Three of these gears run between a sun and a fixed ring in the slow stage of a vehicle drive.

- Sun: 24 teeth, module 0.8, 20 degrees, shift +0.3. Ring: 84 teeth, shift -0.3.
- The gear's axis lies 21.6 mm from the sun's.
- It turns on a drawn-cup needle bearing, 10 × 14 × 15, pressed into it.
- It stands in a window 17.2 mm high, between two thrust washers 0.5 mm thick, and needs 0.2 mm of end play.
- Peak load: about 1 kN at each of two opposite teeth, in both directions.
- Speed on its pin: 233 rpm. Greased for life.
- Tooth flanks can't be ground or honed here.
- 1,200 a year.

Sun and ring settle the count: (84 - 24) / 2 = 30 teeth. A shift of -0.3 answers the sun's +0.3 and keeps the axis at 21.6 mm. The tip circle is 25.1 mm.

The window less two washers and the play leaves 16 mm of width, and all of it is used. At 1 kN the nominal tooth stress is 1,000 / (16 × 0.8) = 78 MPa, a few times that at the root. Each tooth is loaded on both flanks in every turn, so the steel is 16MnCr5, carburised to 60 HRC.

The blank is turned and hobbed before hardening, and the flanks stay as hobbed, with a little backlash cut in. Only the bore is ground afterwards, to 13.98 mm, because a drawn cup takes its roundness from its seat. Between bore and tooth roots 3.8 mm of steel remains.

The model, in build123d:

```python
"""Second planet."""

import math
from collections import namedtuple
from build123d import *

PRESS = 0.02
Gear = namedtuple("Gear", "module teeth shift backlash pressure_angle", defaults=[20])
MODULE = 0.8
SHIFT = 0.3
BACKLASH = 0.03
PLANET2 = Gear(MODULE, 30, -SHIFT, BACKLASH)
WIDTH2 = 16
NEEDLE2 = (10, 14, 15)


def polar(radius, angle):
    return radius * math.cos(math.radians(angle)), radius * math.sin(math.radians(angle))


def tip_d(gear):
    return gear.module * (gear.teeth + 2 + 2 * gear.shift)


def flank(gear, inner, outer):
    """Radius and half the tooth's angle along an involute flank."""
    alpha = math.radians(gear.pressure_angle)
    base = gear.module * gear.teeth / 2 * math.cos(alpha)
    at_base = (math.pi / 2 + 2 * gear.shift * math.tan(alpha) - gear.backlash / gear.module) / gear.teeth + math.tan(alpha) - alpha
    first, last = (math.sqrt((r / base) ** 2 - 1) for r in (inner, outer))
    rolls = [first + (last - first) * math.sqrt(k / 4) for k in range(5)]
    return [(base * math.hypot(1, t), math.degrees(at_base - t + math.atan(t))) for t in rolls]


def toothed(gear, side, root, start=0):
    """The outline of a wheel with these flanks, a tooth at the angle start."""
    pitch, edges = 360 / gear.teeth, []
    for k in range(gear.teeth):
        mid = start + k * pitch
        rise, fall = [Vector(polar(r, mid - a)) for r, a in side], [Vector(polar(r, mid + a)) for r, a in side[::-1]]
        edges += [Edge.make_spline(rise), Edge.make_three_point_arc(rise[-1], polar(side[-1][0], mid), fall[0]), Edge.make_spline(fall),
                  Edge.make_three_point_arc(fall[-1], polar(root, mid + pitch / 2), polar(side[0][0], mid + pitch - side[0][1]))]
    return Face(Wire(edges))


def hobbed(gear):
    """A spur gear with round roots; its tips stand a little over, and end at the turned blank."""
    alpha, radius = math.radians(gear.pressure_angle), gear.module * gear.teeth / 2
    foot = math.hypot(radius * math.cos(alpha), radius * math.sin(alpha) - (1 - gear.shift) * gear.module / math.sin(alpha))
    return toothed(gear, flank(gear, foot, tip_d(gear) / 2 + 0.05), radius - (1.25 - gear.shift) * gear.module)


Turned = namedtuple("Turned", "base outside bore edge")


def contour(blank, steps, way):
    """Radius and height along the outside (way 1) or the bore (way -1), from the bottom up, with its outer corners chamfered."""
    points, low = [], blank.base
    for k, (d, high, *own) in enumerate(steps):
        upper, lower = (*own, None, None)[:2]
        for z, other, along, wish in ((low, k - 1, 1, lower), (high, k + 1, -1, upper)):
            drop = way * (d - steps[other][0]) / 2 if 0 <= other < len(steps) else 9
            size = round(min(blank.edge, drop / 3, (high - low) / 3), 1) if wish is None else wish
            deep, long = size if isinstance(size, tuple) else (size, size)
            r, h = d / 2, z - blank.base
            points += [(r - way * deep, h), (r, h + along * long)][::along] if d and deep >= 0.2 else [(r, h)]
        low = high
    return [p for k, p in enumerate(points) if not k or math.dist(p, points[k - 1]) > 1e-6]


def half_section(blank):
    bore = blank.bore or [(0, blank.outside[-1][1])]
    with BuildSketch(Plane.XZ) as section:
        Polygon(*contour(blank, blank.outside, 1), *contour(blank, bore, -1)[::-1], align=None)
    return section.sketch


SECOND_PLANET = Turned(0, [(tip_d(PLANET2), WIDTH2)], [(NEEDLE2[1] - PRESS, WIDTH2)], 0.3)

with BuildPart() as planet:
    revolve(half_section(SECOND_PLANET), Axis.Z)
    extrude(hobbed(PLANET2), WIDTH2, mode=Mode.INTERSECT)

result = planet.part
```
